A robot lifts steel pallet tables on a flat, painted aluminium plate. Between plate and table it needs a surface that grips, made up of four pieces, one for each quarter.

- Plate: 950 x 750, with corners cut off by 135 along the long sides and 90 along the short ones, rounded R30.
- Sixteen flush screw heads, 22.4 across, on a 476 circle must stay reachable. A camera looks up through a 100 mm hole in the middle.
- The table rests on two steel beams, 40 wide and 460 apart, across either the plate's length or its width.
- Load: 1,000 kg, braked at up to 2 m/s².
- At most 7 mm of height is left above the plate.
- Dry indoor floors, some oil on the tables.
- 4,000 pieces a year, and cheap to replace.

Holding the load at 2 m/s² takes a friction of 0.2. Painted metal on steel can't be relied on for that once there is oil on it; rubber on dry steel gives well over twice as much. NBR also stands the oil, but an oil film can bring smooth rubber below 0.2 too. So the undersides of the beams must be wiped dry before a table is lifted, unless a trial with oiled beams and the full 1,000 kg shows that the mats hold against a sideways pull of 2,000 N.

The pressure is low. With the beams across the plate's length, each mat meets about 240 x 40 mm of beam, so four of them carry 9,810 N at 0.26 MPa. A 3 mm sheet is enough, and uses less than half of the height allowed.

The outline follows the plate 15 mm inside its edge. An arc of R262 keeps the mat 13 mm outside the screw heads, so the plate can be unscrewed without peeling anything off, and it leaves the camera's hole open. Neighbouring mats lie 40 mm apart.

Both faces are alike, so one steel-rule die cuts all four quarters: two are simply turned over. The mats are glued down.

The model, in CadQuery:

```python
"""Plate mat. One of four; the others are turned round or over."""

import cadquery as cq

plate_l = 950
plate_w = 750
plate_cut = (90, 135)
plate_r = 30
mat_t, mat_r, mat_gap, mat_margin = 3, 262, 40, 15


def plate_blank(margin, thickness):
    x, y = plate_w / 2 - margin, plate_l / 2 - margin
    u, v = x - plate_cut[0] + 0.5 * margin, y - plate_cut[1] + 0.7 * margin
    return (
        cq.Workplane("XY")
        .polyline([(x, -v), (x, v), (u, y), (-u, y), (-x, v), (-x, -v), (-u, -y), (u, -y)])
        .close()
        .extrude(thickness)
        .edges("|Z")
        .fillet(plate_r - margin)
    )


quarter = (
    cq.Workplane("XY")
    .box(plate_l, plate_l, mat_t, centered=False)
    .translate((mat_gap / 2, mat_gap / 2, 0))
)

result = (
    plate_blank(mat_margin, mat_t)
    .intersect(quarter)
    .cut(cq.Workplane("XY").circle(mat_r).extrude(mat_t))
    .edges("|Z")
    .filter(lambda e: min(e.Center().x, e.Center().y) < mat_gap)
    .fillet(10)
)
```
